This cover closes a gel tank and carries its two 150 V leads; lifting it cuts the current. Build 2,000 a year, cheaply tooled. Datum: tank centre at the rim; X lengthwise, Y rearward, Z up.

- Tank: 384 x 220 mm; play under 2 mm each way.
- Four 5 mm rest studs: (±178, ±104), tops Z 9.
- Oval thumb bosses: (±178, 0), 18 (X) x 38.4 mm, sides R34, ends R5.5, tops Z 15; they must protrude.
- Live pins: (±178, 93), tops Z 32.4. M14 x 1 lead fittings with 19 mm flanges seat above them at Z 13. Reversed, it mustn't close.
- Window: 213 mm wide, 286 mm long at its waist, concave R280 ends, R12 corners, 5 mm bearing rim.
- Loads: 50 N by hand; 25 N sideways, 53 mm up a lead.
- Hydrogen must escape; a 12 mm finger mustn't enter.
- Buffer splashes; 30 K between cover and tank.

The cover must close one way only, so both M14 x 1 holes lie at the rear. Turned round, its plain sheet strikes the pins, 23 mm high at the rear.

It is 4 mm acrylic sheet, laser-cut, bent hot and then tapped, which avoids a large mould. The inside bend radius is 4 mm: at 5 mm, the 230 mm width would leave 212 mm flat, under the window's 213 mm.

A tug puts 25 × 53 / 9.5 = 140 N on a fitting's thread. A third of its four turns, 60 mm², carries that at 2.3 MPa. Under a hand, each side skirt's 22 mm leg alone would take 25 × 356 / 4 = 2,225 N mm, or 7 MPa at 323 mm³.

The oval holes clear the bosses by about 0.7 mm; 30 K moves each end 178 × 30 × 0.00007 = 0.37 mm. Open corners release gas; at most 11.3 mm wide, they stop a finger.

The part in build123d (millimetres):

```python
"""Lid. z = 0 is the underside of the top."""

from build123d import *

TANK_L = 340
BOSS_X = 178
BOSS_W = 18
BOSS_SIDE_R = 34
BOSS_END_R = 5.5
PIN_X, PIN_Y = 178, 93
LID_L, LID_W, LID_H, LID_T, SKIRT_R = 395, 230, 30, 4, 4
BEND_R = LID_T  # the least radius of a hot bend
TOP_L, TOP_W = LID_L - 2 * (LID_T + BEND_R), LID_W - 2 * (LID_T + BEND_R)
WINDOW_WAIST = 286
WINDOW_W = 213
WINDOW_ARC_R = 280
WINDOW_R = 12
LAP = 5
BOSS_PLAY = 0.6
THREAD_D = 14


def oval(grow=0):
    """The thumb boss's outline of four arcs."""
    with BuildSketch() as outline:
        for side, mode in ((1, Mode.ADD), (-1, Mode.INTERSECT)):
            with Locations((side * (BOSS_SIDE_R - BOSS_W / 2), 0)):
                Circle(BOSS_SIDE_R + grow, mode=mode)
        fillet(outline.vertices().filter_by_position(Axis.X, -1, 1), BOSS_END_R + grow)
    return outline.sketch


def window_outline(grow=0):
    with BuildSketch() as outline:
        Rectangle(TANK_L, WINDOW_W + 2 * grow)
        with PolarLocations(WINDOW_WAIST / 2 + WINDOW_ARC_R, 2):
            Circle(WINDOW_ARC_R - grow, mode=Mode.SUBTRACT)
        fillet(outline.vertices(), WINDOW_R + grow)
    return outline.sketch


def lid_top():
    """The flat top with its opening and the holes for the thumb bosses."""
    with BuildSketch() as top:
        Rectangle(TOP_L, TOP_W)
        add(window_outline(-LAP), mode=Mode.SUBTRACT)
        with GridLocations(2 * BOSS_X, 0, 2, 1):
            add(oval(BOSS_PLAY), mode=Mode.SUBTRACT)
    return top.sketch


def skirt(length):
    """A bend and its leg, leaving the top along +X from x = 0."""
    with BuildPart() as leg:
        with BuildSketch(Plane.XZ):
            with Locations((0, -BEND_R)):
                Circle(BEND_R + LID_T)
                Circle(BEND_R, mode=Mode.SUBTRACT)
                Rectangle(LID_H, LID_H, align=Align.MIN, mode=Mode.INTERSECT)
            with Locations((BEND_R, -BEND_R)):
                Rectangle(LID_T, LID_H - LID_T - BEND_R, align=(Align.MIN, Align.MAX))
        extrude(amount=length / 2, both=True)
        fillet(leg.edges().filter_by(Axis.X).group_by(Axis.Z)[0], SKIRT_R)
    return leg.part


with BuildPart() as lid:
    extrude(lid_top(), LID_T)
    with PolarLocations(TOP_L / 2, 2):
        add(skirt(TOP_W))
    with PolarLocations(TOP_W / 2, 2, start_angle=90):
        add(skirt(TOP_L))
    with Locations((PIN_X, PIN_Y, LID_T), (-PIN_X, PIN_Y, LID_T)):
        Hole(THREAD_D / 2)

result = lid.part
```
